A robot servo needs a rear housing that holds motor, brake and gear on one axis and is also the arm's outer skin. Heights z are from the servo's output face; its rear face is at 120.
- Gear stack: three parts, 85.00 mm across, between z = 42 and 61, centred within 0.02 mm without play. Sixteen M4 screws on a 75 mm circle end at z = 68.5.
- Stator: 68 mm across, core from z = 67.5 to 89.5, windings 5 mm beyond.
- Rear rotor bearing: 37 × 7 mm from z = 96; it locates the rotor.
- Brake: 66 mm across from z = 103; three M3 screws on a 58 mm circle at 90°, 210° and 330°.
- Motor leads at 0°, 32 mm out, with a 5.2 × 12.2 mm plug.
- Next link: pilot 69.97 × 1.5 mm, ten M4 screws on a 79 mm circle from 0°, 3 mm pin at 90°.
- A neighbour's saddle of 88.6 mm wraps round it.
- Load 204 N m; 200 a year.

One turned piece of 6061-T6, 88 mm across, holds every seat, and the metal also carries the motor's heat to the outside.

The front skirt is bored to 84.97 mm, a 0.03 mm shrink fit on the gear stack. Warming it by 60 °C opens the bore by 85 × 60 × 23.6e-6 = 0.12 mm, so it slides on. Its wall is only 1.5 mm; the load passes through the sixteen M4 threads in the shoulder behind it.

The stator is bonded in a 68.06 mm seat. Behind it a bulkhead 8 mm thick carries the bearing in a 37.01 mm bore, against a 1 mm lip. The brake's flange closes that seat from the rear, and its screws go into the same bulkhead. A slot 22 × 10 mm lets the motor's plug through.

The rear bore of 70.02 mm takes the next link's pilot. Around it the M4 threads keep about 2.5 mm of wall on both sides.

The model, in build123d:

```python
"""Motor housing 88."""

import math
from dataclasses import dataclass
from build123d import *

RATIO, EFFICIENCY = 100, 0.72  # of the gears
EDGE = 0.4  # lead-in chamfer
SEAT = 0.02
BOND = 0.06  # play of a bonded motor or brake seat
SHRINK = 0.03
RING_PLAY = 0.01
PILOT_L = 1.5
DOWEL_D = 3
DOWEL_IN = 4
PITCH = {2: 0.4, 2.5: 0.45, 3: 0.5, 4: 0.7, 5: 0.8, 6: 1, 8: 1.25}  # ISO 261
RUN_GAP, SEAM_GAP = 0.5, 0.2
SPIGOT_L, SHIELD_T = 6, 3
TUBE_COLLAR = 1
WAVE_L, LIP = 0.5, 1  # wave spring as fitted, and the lip that locates the rear bearing
POCKET_WALL = 2  # round the rear bearing, where the winding reaches into the bulkhead
BRAKE_SCREW_ANGLE = 90
HUB_NECK = 5
ENCODER_TOP = 8.5
ENCODER_T = 1.5
READ_HEAD = (4, 5, 2)
BOARD_T = 1.6
PAIR_D = 0.8


@dataclass
class Bearing:
    """A thin-section ball bearing, sealed on both sides (2RS)."""

    name: str
    bore: float
    d: float
    w: float


B6705 = Bearing("6705", 25, 32, 4)
B6805 = Bearing("6805", 25, 37, 7)


@dataclass
class Core:
    """What lies round the axis of a servo."""

    name: str
    tube_bore: float
    front: Bearing  # floats on the wave spring
    rear: Bearing  # locates the rotor both ways
    steady: Bearing  # carries the cable tube at its encoder ring
    rotor_bore: float
    brake_hub: float
    rings: tuple  # bore and outside of the output's and of the motor's encoder ring

    def __post_init__(self):
        self.tube_d = self.tube_bore + 2
        self.shaft_bore = self.tube_d + 1
        self.cup_bore = self.shaft_bore - 0.2
        self.hub_pilot = self.tube_d + 5
        self.shaft_d = self.rear.bore
        self.brake_seat = self.shaft_d - 0.2
        self.end_d = self.shaft_d - 1  # both shaft ends
        self.flats = self.end_d + 0.1


LARGE_CORE = Core("large", 17, B6805, B6805, B6705, rotor_bore=28, brake_hub=28.6, rings=((25, 31.5), (34, 42)))


@dataclass
class Connector:
    """A keyed board header and its plug: their size together, and where along y the wires enter."""

    name: str
    what: str
    size: tuple
    wires: tuple = (0,)
    header: tuple = ()  # its height and wall, where the plug is a piece of its own
    angled: bool = False  # the wires leave toward +x
    pegs: bool = False  # a thick pin goes through the board under each wire


XT30 = Connector("Power", "XT30, 2 poles, 500 V 15 A, peak 30 A, 16 to 18 AWG", (5.2, 10.2, 18), (-2.5, 2.5), header=(10.7, 0.6), pegs=True)
DF13 = Connector("Signal", "DF13, 3 poles, 150 V 1 A, 26 to 30 AWG", (3.4, 5.4, 5.3), (-1.2, 0.6), header=(3.6, 0.5))
MR30 = Connector("Motor connector large", "MR30 header with its plug, 3 poles, 500 V 15 A, peak 30 A", (5.2, 12.2, 17), (-3.5, 0, 3.5), pegs=True)
SUR = Connector("Thermistor connector", "SUR header with its plug, 2 poles, 0.5 A", (2, 3.8, 3.9))
PICOBLADE = Connector("Brake connector", "PicoBlade header with its plug, 2 poles, 125 V 1 A", (3.2, 4.3, 5.7))


@dataclass
class Socket:
    """A connector at its place on a board."""

    kind: Connector
    x: float
    y: float = 0
    turn: float = 0

    def __post_init__(self):
        depth, _, height = self.kind.size
        self.place = Pos(self.x, self.y) * Rot(0, 0, self.turn)
        self.ends = [(self.place * (Pos(depth / 2, y, height / 2) if self.kind.angled else Pos(0, y, height))).position for y in self.kind.wires]


def brake_socket(r, angle):
    return Socket(PICOBLADE, r * math.cos(math.radians(angle)), r * math.sin(math.radians(angle)), angle)


@dataclass
class DriveBoard:
    name: str
    d: float
    notch: float  # from the axis to the notch for the motor's leads
    head_angles: tuple  # output and motor encoder
    bus_amps: float  # peak, for this axis and all beyond it
    ports: tuple  # two like sets of bus sockets, in parallel: 0 V, 48 V, signals
    motor: Socket
    thermistor: Socket
    brake: Socket

    def __post_init__(self):
        self.sockets = [self.motor, self.thermistor, self.brake, *self.ports[0], *self.ports[1]]
        self.leads = [*self.motor.ends, *self.thermistor.ends]
        self.brake_lead_r = self.d / 2 - PAIR_D


LARGE_BOARD = DriveBoard(
    "large", 66, 30.5, (195, 210), bus_amps=21,
    ports=([Socket(XT30, -2, 12.7, 90), Socket(DF13, -14, 11)], [Socket(XT30, -6, -20, 270), Socket(DF13, 4.5, -20.5, 90)]),
    motor=Socket(MR30, 20.5, 1.5), thermistor=Socket(SUR, 27, 7.5, 270), brake=brake_socket(26, 130))


@dataclass
class Servo:
    """One size of servo. Its z runs from the output face to the rear face."""

    d: float
    length: float
    core: Core
    board: DriveBoard
    bore: float  # the face at both ends: pilot, screw circle, screws
    circle: float
    screws: int
    screw: float
    flange_t: float
    gear: int  # strain wave set and output bearing
    gear_d: float
    stack_circle: float
    stack_screws: int
    seal: tuple  # bore, outside, width
    hub_circle: float
    hub_holes: int
    race_d: float
    race_w: float
    cup_d: float
    cup_l: float
    cup_room: float
    spline_w: float
    boss_t: float
    boss_circle: float
    boss_screws: int
    boss_screw: float
    oring: tuple  # bore, cord
    stator_d: float  # motor and its leads
    stator_bore: float
    stack_l: float
    winding: float
    phase_d: float
    lead_r: float
    lead_slot: tuple  # from the axis, length, width: it passes the motor's plug
    brake_d: float  # brake and standoffs
    brake_l: float
    post_circle: float
    post_screw: float
    post_flats: float
    screw_l: tuple  # stack, flexspline, output flange, brake, board
    motor_nm: tuple  # rated, peak, brake
    coil: tuple  # N m for each ampere of crest current; a phase's ohms and millihenries
    gear_nm: tuple  # the gear's limits: average torque, repeated peak
    grams: tuple  # stator, rotor, brake
    slots: int = 12
    magnets: int = 14
    pocket_l: float = 0  # how far the winding reaches into the bulkhead
    pad_angles: tuple = (0,)  # of the thermal pads under the board

    def __post_init__(self):
        c = self.core
        self.hub_d, self.cord_room = self.seal[0], 0.8 * self.oring[1]
        self.groove_d = self.oring[0] + 2 * self.oring[1]
        self.z_gear = self.flange_t + RUN_GAP
        self.z_collar = self.z_gear + PILOT_L + SEAM_GAP + TUBE_COLLAR
        self.z_race = self.z_gear + self.seal[2]
        self.z_cup = self.z_race + self.race_w + RUN_GAP
        self.z_shield = self.z_cup + self.cup_l
        self.z_spline = self.z_shield - self.spline_w
        self.z_seam = self.z_spline - SPIGOT_L
        self.z_motor = self.z_shield + SHIELD_T
        self.z_wave = self.z_shield + SHIELD_T / 2
        self.z_front = self.z_wave + WAVE_L
        self.z_stack = max(self.z_front + c.front.w, self.z_motor + self.winding) + RUN_GAP
        self.z_stack_end = self.z_stack + self.stack_l
        self.z_pocket = self.z_stack_end + self.winding + RUN_GAP
        self.z_bulkhead = self.z_pocket - self.pocket_l
        self.z_rear = self.z_bulkhead + LIP
        self.z_brake = self.z_rear + c.rear.w
        self.z_encoder = self.z_brake + self.brake_l
        self.z_neck = self.z_encoder - HUB_NECK
        self.z_top = self.z_encoder + ENCODER_TOP
        self.z_rings = self.z_top - ENCODER_T
        self.z_steady = self.z_rings - LIP - c.steady.w
        self.z_tail = self.z_steady - RUN_GAP
        self.z_board = self.z_top + RUN_GAP + READ_HEAD[2]
        self.z_plugs = self.z_board + BOARD_T
        self.post_l = self.z_board - self.z_encoder
        self.web_t = self.z_brake - self.z_pocket
        self.pocket_bore, self.winding_room = c.rear.d + 2 * POCKET_WALL, self.stator_d - 1
        self.boss_d = self.boss_circle + 2 * self.boss_screw + 0.5
        self.disc_d = self.post_circle - self.post_screw - 2
        self.lead_pitch = self.phase_d + 0.3
        self.torque = [min(round(motor * RATIO * EFFICIENCY), gear) for motor, gear in zip(self.motor_nm, self.gear_nm)]
        self.phase_amps = round(self.torque[1] / (RATIO * EFFICIENCY) / self.coil[0], 1)  # the board's current limit, which guards the gear


BIG = Servo(88, 120, LARGE_CORE, LARGE_BOARD, bore=70, circle=79, screws=10, screw=4, flange_t=8,
            gear=25, gear_d=85, stack_circle=75, stack_screws=16, seal=(55, 63, 5), hub_circle=47, hub_holes=16, race_d=58, race_w=10,
            cup_d=63.5, cup_l=34, cup_room=66, spline_w=10, boss_t=4, boss_circle=32, boss_screws=8, boss_screw=5, oring=(67, 1),
            stator_d=68, stator_bore=44, stack_l=22, winding=5, phase_d=1.8, lead_r=32, lead_slot=(28.5, 22, 10),
            brake_d=66, brake_l=17, post_circle=58, post_screw=3, post_flats=5, screw_l=(55, 12, 12, 20, 6),
            motor_nm=(1.5, 4.7, 2), coil=(0.13, 0.18, 0.35), gear_nm=(140, 204), grams=(300, 135, 275))


@dataclass
class Holes:
    """A pattern of like holes. face lies at their mouths and looks out of the metal; kind is drill, flat, ream or tap."""

    name: str
    kind: str
    d: float
    depth: float
    face: Plane
    spots: list
    blind: bool = False
    fine: float = 0

    @property
    def pitch(self):
        return self.fine or PITCH[self.d]

    @property
    def drill_d(self):
        return self.d - (self.pitch if self.kind == "tap" else 0.2 if self.kind == "ream" else 0)

    @property
    def drill_depth(self):
        return self.depth + self.blind * (3 * self.pitch if self.kind == "tap" else 0.8 if self.kind == "ream" else 0)


def front(z):
    return Plane((0, 0, z), x_dir=(-1, 0, 0), z_dir=(0, 0, -1))


def rear(z):
    return Plane.XY.offset(z)


def at_angles(circle, *angles):
    return [(circle / 2 * math.cos(math.radians(a)), circle / 2 * math.sin(math.radians(a))) for a in angles]


def around(circle, count, start=0):
    return at_angles(circle, *(start + 360 * k / count for k in range(count)))


def cut_holes(*patterns):
    for holes in patterns:
        with Locations(holes.face), Locations(*holes.spots):
            Cylinder(holes.d / 2, holes.depth, align=HANGING, mode=Mode.SUBTRACT)
            if holes.drill_depth > holes.depth:
                Cylinder(holes.drill_d / 2, holes.drill_depth, align=HANGING, mode=Mode.SUBTRACT)


class Round(float):
    """A corner's radius, where a plain number is its chamfer."""


def half_section(outside, inside):
    """The sketch of a turned piece, from two rows of corners (diameter, z, chamfer or Round), both with z rising."""
    corners = [*outside, *reversed(inside)]
    with BuildSketch(Plane.XZ) as section:
        with BuildLine():
            Polyline(*[(c[0] / 2, c[1]) for c in corners], close=True)
        make_face()
        for d, z, size in (c for c in corners if len(c) == 3):
            corner = section.vertices().sort_by_distance((d / 2, z, 0))[0]
            (fillet if isinstance(size, Round) else chamfer)(corner, float(size))
    return section.sketch


def ring_section(bore, d, z0, z1, edge=0):
    ends = (edge,) if edge else ()
    return half_section([(d, z0, *ends), (d, z1, *ends)], [(bore, z0, *ends), (bore, z1, *ends)])


def face_holes(s, face, depth, blind=False):
    """The screw circle and dowel hole at either end of a servo."""
    return [Holes("link screws", "tap", s.screw, depth, face, around(s.circle, s.screws), blind),
            Holes("dowel", "ream", DOWEL_D + SEAT, DOWEL_IN + 0.5 if blind else depth, face, at_angles(s.circle, 90), blind)]


HANGING = (Align.CENTER, Align.CENTER, Align.MAX)


def motor_housing_section(s):
    c, z0, z_step = s.core, s.z_seam + SEAM_GAP, s.z_brake + PILOT_L
    skirt, seat, room, lip, brake = s.gear_d - SHRINK, s.stator_d + BOND, s.winding_room, c.rear.d - 3, s.brake_d + BOND
    return half_section(
        [(s.d, z0, EDGE), (s.d, s.length, EDGE)],
        [(skirt, z0, EDGE), (skirt, s.z_motor), (seat, s.z_motor, EDGE), (seat, s.z_stack_end), (room, s.z_stack_end), (room, s.z_bulkhead),
         (lip, s.z_bulkhead), (lip, s.z_rear), (c.rear.d + RING_PLAY, s.z_rear), (c.rear.d + RING_PLAY, s.z_brake, 0.3),
         (brake, s.z_brake), (brake, z_step), (s.bore + SEAT, z_step + (s.bore - s.brake_d) / 2), (s.bore + SEAT, s.length, EDGE)])


def motor_housing_holes(s):
    return [Holes("stack screws", "tap", s.screw, 9, front(s.z_motor), around(s.stack_circle, s.stack_screws), blind=True),
            *face_holes(s, rear(s.length), 2 * s.screw + 1, blind=True)]


def bulkhead_holes(s):
    return Holes("brake screws", "tap", s.post_screw, s.web_t, rear(s.z_brake), around(s.post_circle, 3, BRAKE_SCREW_ANGLE))


s = BIG

x, length, width = s.lead_slot
with BuildPart() as housing:
    revolve(motor_housing_section(s), Axis.Z)
    if s.pocket_l:
        revolve(ring_section(s.pocket_bore, s.winding_room, s.z_bulkhead, s.z_pocket), Axis.Z, mode=Mode.SUBTRACT)
    cut_holes(*motor_housing_holes(s), bulkhead_holes(s))
    with BuildSketch(rear(s.z_bulkhead - RUN_GAP)), Locations((x, 0)):
        SlotOverall(length, width, rotation=90)
    extrude(amount=s.length, mode=Mode.SUBTRACT)

result = housing.part
```
